- Seats one end of a steering spring, and of the rubber damper inside it, on a mountainboard axle. Two face each other on each spring.
- Datum: the back face, which rests on metal. At the axle's end of the spring a window in that metal leaves up to 3.6 mm of the rim unbacked, over nearly a quarter of its round. The two back faces of a pair are 57 mm apart at rest.
- Spring: 28 mm outside, 22 mm inside, 53 mm long as fitted; presses with up to 270 N.
- Damper: 42 mm long, ends 16.5 mm across with a 10.3 mm bore; 3 mm of play at rest. At full lean it presses with about 0.9 kN, and with some 1.2 kN once its play is adjusted away. It must stay centred and not drop off.
- An M5 thread enters the back on the axis, by up to 7 mm, and must hold there.
- The pair tilts by 20° to each other in use, and must find spring and damper blind at assembly.
- Wet and gritty. 800 a year.

The lengths follow from the gaps. Two flanges of 2 mm leave the spring its 53 mm, and two seats at 6 mm leave 45 mm for a 42 mm damper, which is the 3 mm of play.

A 21 mm spigot centres the spring in its 22 mm bore. Above it a 10.6 mm nose grips the damper's 10.3 mm bore, about 3 % under size, and tapers to 6 mm so that it finds its way in blind.

The damper's 1.2 kN on 126 mm² of spigot is 9.5 MPa. The 2.4 mm roof spans a core 2.7 mm wide, and bends under that to about 9 MPa. Over the window the flange carries about a fifth of the spring's 270 N, 50 N, at most 2.1 mm beyond the metal's edge: 105 N mm on a section 18 mm wide and 2 mm thick, again about 9 MPa. Wet PA6 yields near 40 MPa, so both hold.

The M5 thread sits in a brass insert, in a hole 6 mm wide and 8 mm deep from the back, since a thread cut in plastic would wear.

It is moulded in PA6, which is tough and stands water and grease. A ring-shaped core from the back keeps the walls near 2.4 mm, so the thick spigot doesn't sink. Draft is 1°, and the mould parts at the back of the flange.

The model, in CadQuery:

```python
"""Spring retainer. The flange seats the spring, the spigot centres it, the pointed nose finds and centres the damper; cored from the back, where the insert goes in."""

from math import radians, tan
import cadquery as cq

CLEAR = {2.5: 2.7, 3: 3.4, 4: 4.5, 5: 5.3}
INSERT_D, INSERT_L = 6, 8
LEAD_IN = 0.4
SPRING_D = 28
RETAINER_FLANGE, RETAINER_WALL, RETAINER_FILLET, DRAFT = 2, 2.4, 0.6, 1
SPIGOT_D, SPIGOT_TOP, NOSE_D, NOSE_TIP_D, NOSE_TOP = 21, 6, 10.6, 6, 13.5


def rounded(corners):
    """A polygon of (x, y, corner radius)."""
    points = [corner[:2] for corner in corners]
    shape = cq.Sketch().polygon(points + points[:1])
    for x, y, r in corners:
        if r:
            shape = shape.reset().vertices(cq.selectors.NearestToPointSelector((x, y, 0))).fillet(r)
    return shape.reset()


def turned(profile):
    """A solid of revolution from (radius, z) corners; a third number rounds the corner."""
    sketch = rounded([(*corner, 0)[:3] for corner in profile])
    return cq.Workplane("XZ").placeSketch(sketch).revolve(360, (0, 0, 0), (0, 1, 0))


slope, flange, spigot, nose = tan(radians(DRAFT)), SPRING_D / 2, SPIGOT_D / 2, NOSE_D / 2
core, ring, floor = SPIGOT_TOP - RETAINER_WALL, SPIGOT_D / 2 - RETAINER_WALL, NOSE_TOP - RETAINER_WALL

result = turned([
    (INSERT_D / 2, LEAD_IN), (INSERT_D / 2 + LEAD_IN, 0), (nose, 0), (nose + core * slope, core, RETAINER_FILLET), (ring - core * slope, core, RETAINER_FILLET), (ring, 0),
    (flange, 0), (flange - RETAINER_FLANGE * slope, RETAINER_FLANGE), (spigot, RETAINER_FLANGE),
    (spigot - (SPIGOT_TOP - RETAINER_FLANGE) * slope, SPIGOT_TOP - 0.6), (spigot - 0.7, SPIGOT_TOP), (nose, SPIGOT_TOP, RETAINER_FILLET),
    (nose - 0.1, INSERT_L + 1), (NOSE_TIP_D / 2, NOSE_TOP, RETAINER_FILLET), (0, NOSE_TOP),
    (0, floor), (NOSE_TIP_D / 4, floor, RETAINER_FILLET), (CLEAR[5] / 2, INSERT_L), (INSERT_D / 2, INSERT_L)])
```
